A touchscreen controller drops into a window in a sheet-metal deck until its bezel rests on top. One of these parts at each end of its case must keep it from lifting out.
- Fixing: two M3 threads, 30 mm apart, in the controller's back. The line through them is the datum.
- The case's end face lies 10 mm outboard of that line, the window's edge 10.5 mm.
- The deck's underside is 38.5 mm above the controller's back.
- Sockets on the back begin 8 mm inboard of the line and must stay free.
- Pushing a plug in from below may lift the controller with 40 N, nearly all of it at one end.
- Dry air inside a cabinet; out of sight.
- Two per instrument, 80 a year.

The controller has threads only in its back, while the face to pull against is the deck's underside, 38.5 mm higher. An angle bracket joins the two. Its foot is screwed to the back, and its leg stands beside the case with its edge under the deck.

The leg's edge is 38.5 mm above the foot's upper face, so it meets the deck as the foot lies flat. Its inner face is 12.5 mm from the screws: 2.5 mm clear of the case and 2 mm beyond the window's edge, so it can't slip up through the window. Inboard the foot ends after 6 mm, 2 mm short of the sockets.

I use 1.5 mm DC01, 44 mm wide, laser cut and bent once. At the screw holes 37.2 mm of width remain, and 40 N on a 13.25 mm lever gives 530 N mm / 14 mm³ = 38 MPa. Zinc plating is enough out of sight.

CAD program (CadQuery, mm):

```python
"""Screen clamp. Screwed to the back of the controller, its edge bears under the deck."""

import cadquery as cq

CLEAR = {2.5: 2.9, 3: 3.4, 4: 4.5, 5: 5.5, 6: 6.6}
SHEET, BEND = 1.5, 1.5
FOLD = SHEET + BEND
SCREEN_CASE, SCREEN_SCREWS = (146, 86, 40), (126, 30)

side = (SCREEN_CASE[0] - SCREEN_SCREWS[0]) / 2 + 1
top = SCREEN_CASE[2] - SHEET

clamp = (
    cq.Workplane("XZ")
    .moveTo(-6, -SHEET)
    .lineTo(side, -SHEET)
    .tangentArcPoint((FOLD, FOLD))
    .lineTo(side + FOLD, top)
    .lineTo(side + BEND, top)
    .lineTo(side + BEND, BEND)
    .tangentArcPoint((-BEND, -BEND))
    .lineTo(-6, 0)
    .close()
    .extrude(22, both=True)
)

# Free corners of the plate and of the leg
clamp = clamp.edges("(|Z and <X) or (|X and >Z)").fillet(2)

clamp = (
    clamp.copyWorkplane(cq.Workplane("XY"))
    .pushPoints([(0, way * SCREEN_SCREWS[1] / 2) for way in (-1, 1)])
    .hole(CLEAR[3], SHEET)
)

result = clamp
```
